- Underwater housing for one drive motor of a bait boat; two a boat, 40,000 a year.
- Datum: centre of the motor's front face, which looks aft. The motor is 27.7 mm across for its first 32.3 mm and 26.7 mm beyond, and reaches 43 mm ahead with its tags.
- A cap closes the aft end and carries the motor. Its 29.2 mm spigot enters the housing, its flange seats 5 mm aft of the datum, an O-ring 29 x 1.5 seals it, and two 2.2 mm screws sit 19.4 mm to each side.
- The hull's flat bottom lies 19.5 mm above the axis. Screws of 2.9 mm come down from inside it, 14 and 53 mm ahead of the datum, into sockets 6.8 mm wide that end 28 mm above the axis.
- Between them, 42 mm ahead, a hole of 9.6 mm takes the two 1.5 mm leads into the hull. Water must not follow them, even if the housing leaks.
- A 3 mm sponge gasket seals housing to hull, best at 2 mm.
- Thrust 3 N. It should disturb the flow to the propeller as little as it can.

The flow asks for a slim, round body. The bore is 29.5 mm at the mouth and narrows ahead so that the core draws, still about 0.2 mm clear of the motor at the tightest place. With a wall of about 2.7 mm the barrel is 35 mm across at its mouth, ending ahead in a rounded nose 21 mm long. The nose also leaves room for a loop of lead, so the motor can be drawn out and soldered outside.

On top stands a saddle. Its rim bears on the hull round a bed 2 mm deep, so tightening the screws presses the gasket to 2 mm and no further. Two bosses rise into the hull's sockets and take the screws, which therefore stay inside the boat. A hollow stem runs up to 48 mm above the axis. Its bore is about 5 mm, wide enough to pour sealing compound round the leads, so a wet pod stays a local fault.

The O-ring seat at the mouth is 31.6 mm, which squeezes the ring by a fifth. It is moulded in ABS: the core draws out of the mouth, the cavity off the nose, and one slide forms everything on top.

The model, in CadQuery:

```python
"""Motor pod."""

import math
import cadquery as cq

SIDES = (1, -1)  # port, starboard
TAP_PILOT = 2.3
FINE_PILOT = 1.7
FINE_BOSS_D = 4.6
PIN_DRAFT = 0.55  # of the deep screw holes
FLOOR_Z = 58
POD_Z = FLOOR_Z - 19.5
POD_D, POD_BORE, POD_MOUTH, POD_BARREL, POD_TAPER, POD_NOSE = 35, 29.5, 5, 56, 1.1, 21
SADDLE_W, SADDLE_SPAN, SADDLE_RIM, SADDLE_TOP = 18.4, 37, 1.2, 17.5  # the saddle's rim bears on the hull
POD_GASKET_T = 3
POD_BOSSES = (-53, -14)
POD_BOSS_D = 6.4
POD_BOSS_TOP = 28
POD_STEM_Y = -42
POD_STEM_D = 9
POD_STEM_BORE = 5
POD_STEM_TOP = 48
CAP_LUG_X = 19.4
RING_SEAT_D = 31.6
RING_SEAT_L = 2.4
FORWARD = cq.Vector(0, -1, 0)


def pegs(spots, d, tip, root, draft=0.7):
    """Round bosses or cores that are d across at the height tip, and widen toward root."""
    long, way = abs(root - tip), cq.Vector(0, 0, 1 if root > tip else -1)
    wide = d / 2 + long * math.tan(math.radians(draft))
    return cq.Workplane().newObject(
        [cq.Solid.makeCone(d / 2, wide, long, cq.Vector(x, y, tip), way) for x, y in spots]
    )


CAP_LUGS = [(side * CAP_LUG_X, 0) for side in SIDES]


def bullet(r, nose, mouth):
    return (
        cq.Workplane("XY")
        .moveTo(0, -POD_BARREL - nose)
        .lineTo(0, mouth)
        .lineTo(r, mouth)
        .lineTo(r - POD_TAPER, -POD_BARREL)
        .bezier(
            [
                (r - 1.2 * POD_TAPER, -POD_BARREL - 0.55 * nose),
                (0.45 * r, -POD_BARREL - nose),
                (0, -POD_BARREL - nose),
            ],
            includeCurrent=True,
        )
        .close()
        .revolve(360, (0, 0, 0), (0, 1, 0))
        .rotate((0, 0, 0), (0, 1, 0), 60)
    )


def saddle_outline(wide, z):
    return (
        cq.Workplane("XY", origin=(0, 0, z))
        .center(0, sum(POD_BOSSES) / 2)
        .slot2D(SADDLE_SPAN + wide, wide, 90)
    )


def pod_bore():
    return bullet(POD_BORE / 2, POD_NOSE - 2.4, POD_MOUTH + 1)


def stem_bore():
    return pegs([(0, POD_STEM_Y)], POD_STEM_BORE - 0.4, 12, POD_STEM_TOP + 1, 0.6)


bosses = [(0, y) for y in POD_BOSSES]
saddle = saddle_outline(SADDLE_W + 0.6, SADDLE_TOP - 6).extrude(FLOOR_Z - POD_Z - SADDLE_TOP + 6, taper=2)
# bed of the gasket
bed = saddle_outline(SADDLE_W - 2 * SADDLE_RIM, SADDLE_TOP).extrude(POD_GASKET_T, taper=-1)

pod = (
    bullet(POD_D / 2, POD_NOSE, POD_MOUTH)
    .union(saddle)
    .cut(bed)
    .union(pegs(bosses, POD_BOSS_D, POD_BOSS_TOP, SADDLE_TOP - 1, 1))
    .union(pegs([(0, POD_STEM_Y)], POD_STEM_D - 0.6, POD_STEM_TOP, SADDLE_TOP - 1))
)
for x, z in CAP_LUGS:
    pod = pod.union(
        cq.Workplane(obj=cq.Solid.makeCone(FINE_BOSS_D / 2 + 0.2, FINE_BOSS_D / 2, 10, cq.Vector(x, POD_MOUTH, z), FORWARD))
    )

mouth = cq.Vector(0, POD_MOUTH, 0)
pod = (
    pod.cut(pod_bore())
    .cut(cq.Workplane("XZ", origin=(0, POD_MOUTH, 0)).circle(RING_SEAT_D / 2).extrude(RING_SEAT_L))
    .cut(cq.Workplane(obj=cq.Solid.makeCone(RING_SEAT_D / 2 + 0.3, RING_SEAT_D / 2, 0.5, mouth, FORWARD)))
)
for x, z in CAP_LUGS:
    pod = pod.cut(
        cq.Workplane(obj=cq.Solid.makeCone(FINE_PILOT / 2 + 0.04, FINE_PILOT / 2 - 0.04, 8.4, cq.Vector(x, POD_MOUTH, z), FORWARD))
    )

pod = pod.cut(pegs(bosses, TAP_PILOT - 0.1, SADDLE_TOP - 1, POD_BOSS_TOP + 1, PIN_DRAFT)).cut(stem_bore())

result = pod
```
